- 150 a year. This plate carries a robot's reach drive and turns with it on a drum.
- Datum: the turning axis, with 0° toward the motor.
- Reducer, on top: 95 mm flange with 12 holes for M3 on 84 mm. Its 74 mm body hangs 25.5 mm below the flange and must also centre the drum's 74 mm bore.
- Drum, below: 120 mm across, with a flat 46 mm from the axis that clears the motor's mount, four M6 threads on 108 mm at 45°.
- Motor: 40 mm square, upright, 70.9 mm out. Its mount hangs below the plate on four M4 at ±11 x ±27.5 mm from the motor's axis, and slides 2 mm either way. The motor must come out sideways.
- Two stop posts, each on an M8 screw, at radius 66 mm, 84.4° and 275.6°.
- Two sensor brackets, at 180° and 251.5°, each on two M3, 78.5 and 87.5 mm out and 20 mm to the clockwise side.
- Wires of motor and sensors come up from below. Two clips hold them under the plate, each on an M4, at radius 87.6 mm, 279.2° and radius 82.5 mm, 226°.
- Fixed frame parts begin at radius 101 mm.
- Loads: 50 N m from the reducer, 2.1 kN at a stop post. Room air.

Everything on the reach axis has to keep its place round one reducer, so a single flat plate carries it all.

- **15 mm thick.** The reducer's body passes through and still enters the drum by 10.5 mm, so one diameter centres plate and drum. The stop posts' M8 heads sink 9 mm into the underside and keep 6 mm of metal under them.
- **196 mm across.** This leaves 3 mm to the frame as the plate turns.
- **Motor slot, 44 mm wide and open to the edge.** The motor goes in sideways and has 2 mm a side. The slot starts 48.9 mm from the axis, just outside the reducer's 47.5 mm flange radius, so the flange is fully supported.
- **Four M6 screws to the drum.** The reach torque puts 50/0.054 = 926 N on their circle, or 231 N each. A blow on a stop post puts up to 2100 x 0.066 = 139 N m on them, or 642 N each. Friction carries both: a stainless M6 tightened to 6 kN holds about 900 N at a friction of 0.15.
- **Two 16 mm holes** let the wires through.

It is milled from 6061 plate on both sides and anodised. The slot's inner corners have a 5.5 mm radius, which an end mill can leave.

CAD program (OpenSCAD, mm):

```openscad
// Turret plate.

$fn = 96;
eps = 0.01;

PITCH = [[2.5, 0.45], [3, 0.5], [4, 0.7], [5, 0.8], [6, 1], [8, 1.25], [10, 1.5]];
CLEAR = [[2.5, 2.9], [3, 3.4], [4, 4.5], [5, 5.5], [6, 6.6], [8, 9]];
COUNTERBORE = [[3, 6], [4, 8], [5, 9.5], [6, 11], [8, 14]];
EDGE = 0.4;
BODY_LEFT = -165;
REDUCER_PCD = 84;  // hollow strain wave unit, size 20
REDUCER_M = 3;
REDUCER_BODY = 74;
REDUCER_SCREWS = 12;
MOTOR_SQUARE = 40;
MOTOR_ROOM = 4;
MOTOR_SLOT_R = 5.5;
MOUNT_SCREWS = [11, 27.5];
BELT_PITCH = 3;
MOTOR_TEETH = 30;
REACH_TEETH = 45;
REACH_BELT_TEETH = 85;
DECK_T = 15;
WIRE_HOLE = 16;
TURRET_D = 196;
TURRET_WIRE_R = 82;
TURRET_WIRE_ANGLES = [205, 295];
DRUM_PCD = 108;
REACH_LIMIT = 71.5;
REACH_STOP = 78;
DOG_D = 10;
STOP_D = 30;
REACH_STOP_R = 66;
BEAM_R = 66.5;
REACH_DOG_ANGLE = 180;
SENSOR_T = 7;
BRACKET_SCREW = [4.5, 16.5];
BRACKET_X = 16.5;
CLIP_SCREW = 10.5;
TURRET_CLIP = [14, -76];
TURRET_LEAD_CLIP = [72, 226];

function polar(r, angle) = [r * cos(angle), r * sin(angle)];

function circle_of(pcd, count, start = 0) =
    [for (k = [0 : count - 1]) polar(pcd / 2, start + 360 * k / count)];

function corners_of(half_x, half_y, x = 0) =
    [for (i = [-1, 1], j = [-1, 1]) [x + i * half_x, j * half_y]];

function pitch_r(teeth) = teeth * BELT_PITCH / (2 * PI);

// The length of the pitch line round two wheels at this distance.
function belt_length(r, r2, distance) =
    2 * sqrt(pow(distance, 2) - pow(r - r2, 2))
    + PI * (r + r2)
    + 2 * (r - r2) * asin((r - r2) / distance) * PI / 180;

// The distance between slack and taut that takes up a belt of this length.
function tightened(r, r2, slack, taut, length, steps = 50) =
    let (middle = (slack + taut) / 2)
    steps == 0 ? middle
    : belt_length(r, r2, middle) < length
        ? tightened(r, r2, middle, taut, length, steps - 1)
        : tightened(r, r2, slack, middle, length, steps - 1);

REACH_MOTOR_X = tightened(pitch_r(REACH_TEETH), pitch_r(MOTOR_TEETH),
                          MOTOR_SQUARE, -BODY_LEFT, REACH_BELT_TEETH * BELT_PITCH);
DRUM_HOLES = circle_of(DRUM_PCD, 4, 45);
REACH_STOP_ANGLE = REACH_STOP + asin((STOP_D + DOG_D) / 2 / REACH_STOP_R);
REACH_STOPS = [for (side = [-1, 1]) polar(REACH_STOP_R, REACH_DOG_ANGLE + side * REACH_STOP_ANGLE)];
REACH_BEAMS = [REACH_DOG_ANGLE + REACH_LIMIT, REACH_DOG_ANGLE];  // home, limit

module drill(d, depth) {
    translate([0, 0, -depth]) cylinder(h = depth + eps, d = d);
}

// A blind thread, and its core hole two pitches deeper.
module tap(m, depth) {
    drill(m, depth);
    drill(m - lookup(m, PITCH), depth + 2 * lookup(m, PITCH));
}

module counterbore(m, sink, depth) {
    drill(lookup(m, COUNTERBORE), sink);
    drill(lookup(m, CLEAR), depth);
}

// From the plate's underside, upwards.
module from_below() {
    translate([0, 0, -DECK_T]) rotate([180, 0, 0]) children();
}

module flare(r) {
    translate([0, 0, -EDGE]) cylinder(h = EDGE + eps, r1 = r, r2 = r + EDGE + eps);
}

// A through hole with both its edges chamfered.
module chamfered_hole(d) {
    drill(d, DECK_T + eps);
    flare(d / 2);
    from_below() flare(d / 2);
}

module disc() {
    hull() {
        translate([0, 0, -DECK_T]) cylinder(h = DECK_T, r = TURRET_D / 2 - EDGE, $fn = 360);
        translate([0, 0, EDGE - DECK_T]) cylinder(h = DECK_T - 2 * EDGE, r = TURRET_D / 2, $fn = 360);
    }
}

module motor_slot() {
    slot = MOTOR_SQUARE + MOTOR_ROOM;
    corners = corners_of(slot - MOTOR_SLOT_R, slot / 2 - MOTOR_SLOT_R, REACH_MOTOR_X + slot / 2);
    hull() for (at = corners) translate(at) drill(2 * MOTOR_SLOT_R, DECK_T + eps);
    hull() for (at = corners) translate(at) flare(MOTOR_SLOT_R);
    hull() for (at = corners) translate(at) from_below() flare(MOTOR_SLOT_R);
}

// A plate under z = 0 that seats a reducer, with a slot for its motor and holes for stops and sensor brackets.
module drive_plate() {
    difference() {
        disc();
        for (angle = TURRET_WIRE_ANGLES)
            translate(polar(TURRET_WIRE_R, angle)) chamfered_hole(WIRE_HOLE);
        motor_slot();
        chamfered_hole(REDUCER_BODY, $fn = 192);
        for (at = circle_of(REDUCER_PCD, REDUCER_SCREWS))
            translate(at) drill(REDUCER_M, DECK_T + eps);
        for (at = corners_of(MOUNT_SCREWS[0], MOUNT_SCREWS[1], REACH_MOTOR_X))
            translate(at) drill(4, DECK_T + eps);
        for (at = REACH_STOPS)
            translate(at) from_below() counterbore(8, lookup(8, CLEAR), DECK_T + eps);
        for (angle = REACH_BEAMS, side = [-1, 1])
            rotate([0, 0, angle])
                translate([BEAM_R + BRACKET_X + side * BRACKET_SCREW[0], -SENSOR_T / 2 - BRACKET_SCREW[1], 0])
                    tap(3, 7.5);
    }
}

difference() {
    drive_plate();
    for (at = DRUM_HOLES)
        translate(at) counterbore(6, lookup(6, CLEAR), DECK_T + eps);
    translate(TURRET_CLIP) rotate([0, 0, -90]) translate([CLIP_SCREW, 0, 0])
        drill(4, DECK_T + eps);
    rotate([0, 0, TURRET_LEAD_CLIP[1]]) translate([TURRET_LEAD_CLIP[0] + CLIP_SCREW, 0, 0])
        drill(4, DECK_T + eps);
}
```
